Two pressure tanks and a waste bottle stand in the lower bay of a coating machine, just inside a door. Whatever leaks from them must not reach the floor plate.

- Vessels in a row from left to right: coating tank 240 mm across, 10 L; solvent tank 130 mm, 2 L; bottle 100 mm. Their centres are at −140, 115 and 240 mm from the middle of the bay.
- Design case: the full coating tank, its air vented, leaks at its foot while all three stand in place.
- Two holding hoops, 25 mm high, are carried behind the tanks, centred 60 mm above the floor.
- The vessels weigh 26 kg full and are lifted out by hand over the front edge.
- The bay is 700 mm wide between its posts; 300 mm of depth is free.
- Lacquer and strong solvents; wiped clean.
- 120 trays a year.

Solvent rules out paint and most plastics, so the tray is 1.5 mm stainless 304. It is cut by laser and folded up on four sides, and the corners are welded shut. A drawing tool would not pay for 120 a year.

It measures 660 × 270 × 100 mm outside. That takes the row of vessels with 38.5 mm beside the bottle and fits between the posts with 20 mm on each side. The hinge edge of the open door stands 27 mm into that gap, and the tray still passes it with 13 mm to spare. The inside floor is 1,754 cm². Solvent tank and bottle cover 211 cm² of it. Ten litres, which stand as high inside the leaking tank as around it, come to 66 mm, 32 mm below the rim.

The same 100 mm wall is high enough to carry the hoops, whose upper edges lie at 72.5 mm, and low enough to lift a tank over. Should air pressure drive all ten litres out, through the leak or a burst line, they have only the 1,091 cm² around the vessels, where they stand 92 mm deep, 6 mm below the rim. The tank works under air pressure, so this can happen, and it sets the tray's size. A tray of 600 × 270 × 80 mm would do for the vented tank, but it holds only 7.3 L around the vessels and would let 2.7 L run over onto the floor plate.

The part in FreeCAD (millimetres):

```python
"""Spill tray. Stands under both tanks and the waste bottle. Origin in the middle of its inside floor, 1.5 above the floor plate"""

import math

import FreeCAD as App
import Part
from FreeCAD import Vector

SHEET = 1.5
BEND_R = 1.5
SETBACK = SHEET + BEND_R  # from the outside of a flange to the start of its bend
BUND = (660, 270, 100)  # holds the coating tank's 10 L around the three vessels


def channel(w, length, h):
    """The floor with a flange folded up at each end of x. w: over the flanges; length: along the bends."""
    y = -length / 2
    x = w / 2 - SETBACK  # where the bends start
    top = h - SHEET

    def bend(s, r):
        """The points of a bend from the floor to the flange; s is its side."""
        d = r * math.sqrt(0.5)
        return (Vector(s * x, y, BEND_R - r),
                Vector(s * (x + d), y, BEND_R - d),
                Vector(s * (x + r), y, BEND_R))

    outer_l, outer_r = bend(-1, SETBACK), bend(1, SETBACK)
    inner_l, inner_r = bend(-1, BEND_R), bend(1, BEND_R)
    tips = [Vector(p.x, y, top) for p in (outer_l[2], outer_r[2], inner_r[2], inner_l[2])]
    edges = [
        Part.LineSegment(tips[0], outer_l[2]),
        Part.Arc(*reversed(outer_l)),
        Part.LineSegment(outer_l[0], outer_r[0]),
        Part.Arc(*outer_r),
        Part.LineSegment(outer_r[2], tips[1]),
        Part.LineSegment(tips[1], tips[2]),
        Part.LineSegment(tips[2], inner_r[2]),
        Part.Arc(*reversed(inner_r)),
        Part.LineSegment(inner_r[0], inner_l[0]),
        Part.Arc(*inner_l),
        Part.LineSegment(inner_l[2], tips[3]),
        Part.LineSegment(tips[3], tips[0]),
    ]
    profile = Part.Face(Part.Wire([e.toShape() for e in edges]))
    return profile.extrude(Vector(0, length, 0))


def pan(w, length, h):
    """Seen from inside. Its corners are welded shut after folding"""
    ends = channel(w, length - 2 * SETBACK, h)
    sides = channel(length, w - 2 * SETBACK, h).rotated(Vector(0, 0, 0), Vector(0, 0, 1), 90)
    return ends.fuse(sides).removeSplitter()


result = pan(*BUND)
Part.show(result)
```
